A hand-turned screw in a swinging latch holds up the free end of a seam welder's mandrel, bearing 15 kN in use and 32 kN at full air pressure. The mandrel's nose is a level 60 mm round. Measured down from its underside, which has a 90 degree conical seat 18 mm wide along the nose and 15.9 mm across it, an M20 threaded crosspiece lies from 84 to 114 mm, and the hand grip's top face is at 182 mm with a 12 mm bore 38 mm deep and a 4 mm cross pin 18 mm below that face. The screw must find the seat from 6 mm aside, free the latch after 20 mm, stay captive, and show steel to a 12 mm proximity sensor 26 mm below the nose and 16 mm from the axis only when it is up; 60 are needed a year.

I turn the screw in one piece from C45. The weakest section under load is the 16.25 mm thread relief: 15,000 / 207 = 72 MPa in use and 154 MPa at 32 kN.

The upper end is a 90 degree cone, 7.5 mm long, that narrows from 18 to 3 mm. It matches the seat, and its small tip enters when the nose is up to 7.5 mm off along its length, then draws it to the middle. Across the round nose the seat's rim lies only 7.9 mm from the middle, so the tip enters from 7.9 - 1.5 = 6.4 mm to one side. A 6 mm tip would enter from only 4.9 mm, 1.1 mm short of the need. After 20 mm of unscrewing the tip stands 12.5 mm below the nose.

Between cone and thread is a 28 mm collar, 26 mm long, with two jobs. Its side passes 2 mm from the sensor, and its top edge stands just high enough to be seen when the screw is home. Its underside meets the crosspiece after 34 mm of unscrewing, so the screw gives the 20 mm needed but cannot fall out.

At the bottom, a spigot of 11.95 mm, 36 mm long, enters the grip. The cross pin's hole is drilled through it at 18 mm.

The part in CadQuery (millimetres):

```python
"""Latch screw."""

import cadquery as cq

PITCH = {3: 0.5, 4: 0.7, 5: 0.8, 6: 1, 8: 1.25, 10: 1.5, 12: 1.75, 16: 2, 20: 2.5, 24: 3}
PIN_PRESS = 0.02
SEAT_D = 18
LATCH_M = 20
LATCH_SCREW_L = 189.5
LATCH_SPIGOT = (12, 36)
LATCH_HEAD, LATCH_HEAD_Z, DOG_TIP = 28, (132, 158), 3  # the coned dog finds its seat from 7.5 mm off along the nose, 6.4 mm across it
DOG_L = (SEAT_D - DOG_TIP) / 2
GRIP_PIN = 4


def turned(profile):
    """Revolves (diameter, z) corners about z."""
    return (
        cq.Workplane("XZ")
        .polyline([(d / 2, z) for d, z in profile])
        .close()
        .revolve(360, (0, 0, 0), (0, 1, 0))
    )


def relief(m):
    """Diameter and width of the undercut at a thread's end."""
    return m - 1.5 * PITCH[m], 2 * PITCH[m]


def make_latch_screw():
    """z = 0 is the shoulder on the grip; the coned dog sits in the nose's seat."""
    (spigot, spigot_l), (neck, neck_l), (under, over) = LATCH_SPIGOT, relief(LATCH_M), LATCH_HEAD_Z
    spigot -= 0.05
    screw = turned([(0, -spigot_l), (spigot - 2, -spigot_l), (spigot, 1 - spigot_l), (spigot, 0), (LATCH_M - 4, 0), (LATCH_M, 2), (LATCH_M, under - neck_l),
                    (neck, under - neck_l), (neck, under), (LATCH_HEAD, under), (LATCH_HEAD, over), (SEAT_D, over), (SEAT_D, LATCH_SCREW_L - DOG_L),
                    (DOG_TIP, LATCH_SCREW_L), (0, LATCH_SCREW_L)])
    pin_hole = (
        cq.Workplane("XZ", origin=(0, 0, -spigot_l / 2))
        .circle((GRIP_PIN - PIN_PRESS) / 2)
        .extrude(spigot, both=True)
    )
    return screw.cut(pin_hole)


result = make_latch_screw()
```
